- Ties the two side rails of a sewer crawler's carrier together, and takes a fitting at its middle: a 40 mm wide upright on top, or a hanger plate below.
- The rails are 20 × 20 × 1.5 square tubes of 304 stainless, with inner faces 136 mm apart. Top and bottom must lie flush with them.
- Loads: 500 N down at mid-span. When the crawler hangs nose down, the upright twists the member with up to 35 N m about its length.
- The finished frame is coated in an oven and then lives in sewage.
- Three per crawler, 36 a year.

The same 20 × 20 × 1.5 tube as the rails lies flush with them, welds without a change of wall and needs only a saw cut at 136 mm. I stay with 304, since a second metal in the weld would rust or crack in sewage.

A closed section suits the twist, of which each welded end takes half: 17,500 / (2 × 18.5² × 1.5) = 17 MPa. An open channel of this size would be far softer. Bending adds 500 × 136 / 4 over 595 mm³, rounded corners counted, or 29 MPa.

Welding both ends against the rails would trap air, which blows out through the last of the bead and swells again in the oven. One 4 mm hole in the middle of a side wall vents it. Left open, it would let sewage into the uncoated inside, and 6.5 mm would stay below the hole with the crawler level. So I have the hole filled with epoxy putty after the oven, before the frame first gets wet. The putty is pressed in until it bulges behind the wall, which keeps it from falling out. The model shows the tube as it goes to the welder, with the hole open.

The part in CadQuery (millimetres):

```python
"""Deck cross."""

import cadquery as cq

TUBE = 20
TUBE_WALL = 1.5
TUBE_R = 2.5
VENT_D = 4
DECK_W = 176


def square_tube(length):
    """Along x."""
    bore = (
        cq.Workplane("XY")
        .box(length, TUBE - 2 * TUBE_WALL, TUBE - 2 * TUBE_WALL)
        .edges("|X")
        .fillet(TUBE_R - TUBE_WALL)
    )
    return cq.Workplane("XY").box(length, TUBE, TUBE).edges("|X").fillet(TUBE_R).cut(bore)


def make_deck_cross():
    vent = cq.Workplane("XZ").circle(VENT_D / 2).extrude(TUBE / 2)
    return square_tube(DECK_W - 2 * TUBE).cut(vent)  # vents the tube for welding and oven; epoxy putty fills it afterwards


result = make_deck_cross()
```
